Four knuckles in each prosthetic hand need an axle, 200 a year, and it has to be light and stand sweat. Each spans two plastic cheeks, 2.6 mm thick and 18 mm apart over their outer faces; it must stay put in them while the finger's two eyes, 2.7 mm wide and 0.3 mm inside the cheeks, turn on it, together with a plastic spool between them whose outside is 9.8 mm and whose wall should be at least 1.5 mm. A knock on the finger loads the axle with about 490 N, and the plastic shouldn't be pressed with more than 20 MPa.

Pressure in the plastic sets the diameter. Half of 490 N on a 2.6 mm cheek at 20 MPa needs 245 / (20 × 2.6) = 4.7 mm; the spool allows 6.8 mm. At 6 mm the pressure is 16 MPa.

Steel of that size has strength to spare, so the pin is a tube with a 1 mm wall, which saves 44% of a solid pin's weight. Each eye pushes about 3 mm from the middle of its cheek: 245 × 3 = 735 N mm on a section modulus of 17 mm³ is 43 MPa, far below the yield of 304 stainless.

It is 18 mm long, flush with the cheeks. The leading end has a 0.4 mm chamfer to enter the reamed holes. A knurl on the last 2 mm of the other end bites into the plastic of its cheek and keeps the pin from turning or creeping out. The model shows that end plain, so the knurl has to be called for when the pin is ordered.

The model, in FreeCAD:

```python
"""Hinge pin."""

import FreeCAD as App
import Part
from FreeCAD import Vector

LEAD_IN = 0.4
PIN_WALL = 1
diameter = 6
length = 18
wall = PIN_WALL

pin = Part.makeCylinder(diameter / 2, length)
bottom_edges = [e for e in pin.Edges if e.CenterOfMass.z < LEAD_IN]
pin = pin.makeChamfer(LEAD_IN, bottom_edges)
if wall:
    pin = pin.cut(Part.makeCylinder(diameter / 2 - wall, length + 2, Vector(0, 0, -1)))

result = pin
Part.show(result)
```
